This is the piece of sliding deck above the conveyor's drive. Parcels pass over it on a 902 mm belt, up to 52 kg on each metre.

Take the top face at the lower end as datum. The deck continues neighbours that are 940 wide, over a length of 1,524. On each side lie a 2.5 mm wall and, outside that, a 6 mm side plate 410 deep that carries the whole drive section. M10 bolts go through all of them, 28 below the top, at 102, 762 and 1,422. Pulleys fill the space below, and the returning belt comes up to 60 below the top at the upper end. Its edges run 451 from the centre line, so nothing sharp may face them. Cross stiffeners will be welded under the deck. Volume: 300 a year.

The side plates carry the section here, so this deck only has to bear parcels between them and stay flat. It is a plain pan of 3 mm S235, laser-cut, with two sides folded down.

The sides are 50 deep. That is enough for the single row of bolts 28 below the top, with 22 of metal under the bolts' centres, and it stays 10 above the returning belt. There are no bottom flanges, because nothing is bolted on from below and they would only reach in over the belt's path.

The three holes in each side are 11 mm squares for carriage bolts. The bolt cannot turn, its nut is reached from outside, and a smooth dome is all that faces the belt.

The model, in build123d:

```python
"""Drive bed."""

import math
from build123d import *

CLEAR = {4: 4.5, 5: 5.5, 6: 6.6, 8: 9, 10: 11, 12: 13.5, 16: 17.5}
DRIVE_L = 1524
BED_X = 470
BED_T = 3
BED_LIP = 45
PAN_D = 50  # decks that lie between side plates
NOSE_X = 460
ROWS = (-28, -70)  # bolt rows in a deep bed's side; this one has only the upper
SEAT_X = 443
CABLE_TIE_X, CABLE_TIE_END, CABLE_TIE_PITCH = 431, 152, 200  # holes in the bottom flanges, no further apart than this
ROLLER_Z = -58
TRACKING = 12  # travel of a roller's end or an end pulley's bearing in its slots
DRIVE_BOLTS = [(y, ROWS[0]) for y in (102, 762, 1422)]


def folded(points, t, r=None):
    """Section of a sheet with one face on the line through points and its metal to the left; r is the inner radius."""
    r = r or t
    line = [Vector(*p) for p in points]
    ways = [(b - a).normalized() for a, b in zip(line, line[1:])]
    lefts = [Vector(-w.Y, w.X) for w in ways]
    other = [p + (a + b) * (t / (1 + a.dot(b))) for p, a, b in zip(line, [lefts[0], *lefts], [*lefts, lefts[-1]])]
    with BuildSketch() as section:
        Polygon(*line, *other[::-1], align=None)
        for k in range(1, len(line) - 1):
            turns_left = ways[k - 1].cross(ways[k]).Z > 0
            for corner, radius in ((line[k], r + t * turns_left), (other[k], r + t * (not turns_left))):
                fillet(section.vertices().sort_by_distance(corner)[0], radius)
    return section.sketch


def outline(*points, r=0):
    """A polygon that faces +Z, with corners of radius r."""
    area = sum(a[0] * b[1] - b[0] * a[1] for a, b in zip(points, (*points[1:], points[0])))
    with BuildSketch() as shape:
        Polygon(*(points if area > 0 else points[::-1]), align=None)
        if r:
            fillet(shape.vertices(), r)
    return shape.sketch


def oblong(u0, u1, v0, v1, r=0):
    return outline((u0, v0), (u1, v0), (u1, v1), (u0, v1), r=r)


def holes(points, d, travel=0, angle=0):
    """Round holes, or slots in which a bolt has that travel."""
    with BuildSketch() as pattern:
        with Locations(*points):
            if travel:
                SlotCenterToCenter(travel, d, rotation=angle)
            else:
                Circle(d / 2)
    return pattern.sketch


def square_holes(points, angle=0):
    """For the necks of carriage bolts."""
    with BuildSketch() as pattern:
        with Locations(*points):
            RectangleRounded(CLEAR[10], CLEAR[10], 1, rotation=angle)
    return pattern.sketch


def side(x):
    """The upright plane along the belt at x; its sketches are in y and z."""
    return Plane.YZ.offset(x)


def across(y):
    """The upright plane across the belt at y; its sketches are in x and z, and it faces -Y."""
    return Plane.XZ.offset(-y)


def flat(z):
    return Plane.XY.offset(z)


def from_ends(length, distances):
    return sorted({y for d in distances for y in (d, length - d)})


def evenly(first, last, gaps):
    return [first + (last - first) * k / gaps for k in range(gaps + 1)]


def cable_ties(length):
    return evenly(CABLE_TIE_END, length - CABLE_TIE_END, math.ceil((length - 2 * CABLE_TIE_END) / CABLE_TIE_PITCH))


def roller_slots(length, roller):
    return holes([(y, ROLLER_Z) for y in from_ends(length, [roller])], CLEAR[8], TRACKING)


length = DRIVE_L
bolts = DRIVE_BOLTS
roller = 0
seats = ()
depth = PAN_D
half = BED_X
nose = None
ties = False
square = True

lip = [(half - BED_LIP, -depth)] if seats else []
right = [*lip, (half, -depth), (half, 0)]
with BuildPart() as pan:
    extrude(across(0) * folded([*right, *[(-x, z) for x, z in right[::-1]]], BED_T), -length)
    if nose:
        extrude(flat(0) * oblong(-NOSE_X, NOSE_X, *nose), -BED_T)
    extrude(side(0) * (square_holes(bolts) if square else holes(bolts, CLEAR[10])), half, both=True, mode=Mode.SUBTRACT)
    if roller:
        extrude(side(0) * roller_slots(length, roller), half, both=True, mode=Mode.SUBTRACT)
    if seats:
        extrude(flat(-depth) * holes([(x, y) for x in (-SEAT_X, SEAT_X) for y in seats], CLEAR[10]), BED_T, mode=Mode.SUBTRACT)
    if ties:
        extrude(flat(-depth) * holes([(x, y) for x in (-CABLE_TIE_X, CABLE_TIE_X) for y in cable_ties(length)], CLEAR[5]), BED_T, mode=Mode.SUBTRACT)

result = pan.part
```
